Each of a transformer's three core limbs, 110 × 114 mm in section and earthed, carries a coil whose inner winding needs a rigid insulating base: 900 a year. Copper strip, 11.2 × 4.5 mm, is wound straight onto this base over 280 mm of its length, with a 20 mm glass collar at each end, and the finished coil is held on the limb by four wedges, 2 mm thick and 40 mm wide, one in the middle of each side, between yokes 340 mm apart. It must pass a 3 kV test with at least 6.3 mm of creepage to the core, bear an inward pressure of 0.42 MPa in a short circuit, and stand varnishing, baking and about 145 °C if the fan fails.

A rectangular tube of glass cloth and resin, wound on a mandrel, needs no mould and stays stiff when hot. It is varnished and baked together with the coil.

The bore is 114 × 118 mm, the limb plus a wedge on each side. The wall is 3 mm, so the 3 kV test puts only 1 kV on each millimetre.

In a short circuit the wall spans up to 39 mm between wedge and corner. Even without help from the copper, 0.42 × 39² / 8 = 80 N·mm per mm of length, over 3² / 6 = 1.5 mm², gives about 53 MPa, which a glass laminate bears.

The tube is 320 mm long, the winding plus both collars, and stays 10 mm clear of each yoke. Current creeping from the copper has to cross 20 mm of surface and then the 3 mm edge. If the tube ended with the winding, wall and wedge gap would give only 5 mm.

The outside corners have a radius of 5.5 mm, so the strip does not bend over a sharp edge.

The part in FreeCAD (millimetres):

```python
"""Former."""

import FreeCAD as App
import Part
from FreeCAD import Vector

LIMB = 110
STACK = 114
WINDING_H = 280
COLLAR = 20
WEDGE_T = 2
FORMER_T = 3
COIL_H = WINDING_H + 2 * COLLAR


def rounded_block(length, width, height, radius):
    """A block centred on the Z axis, standing on XY, with rounded upright edges."""
    block = Part.makeBox(length, width, height, Vector(-length / 2, -width / 2, 0))
    uprights = [e for e in block.Edges
                if abs(e.Vertexes[0].Z - e.Vertexes[-1].Z) > height / 2]
    return block.makeFillet(radius, uprights)


def frame(length, width, band, thickness, corner):
    """A band of even width round an opening of length x width."""
    outer = rounded_block(length + 2 * band, width + 2 * band, thickness, corner + band)
    opening = rounded_block(length, width, thickness, corner)
    return outer.cut(opening)


distance = WEDGE_T
thickness = FORMER_T
height = COIL_H

result = frame(LIMB + 2 * distance, STACK + 2 * distance, thickness, height, distance + 0.5)
Part.show(result)
```
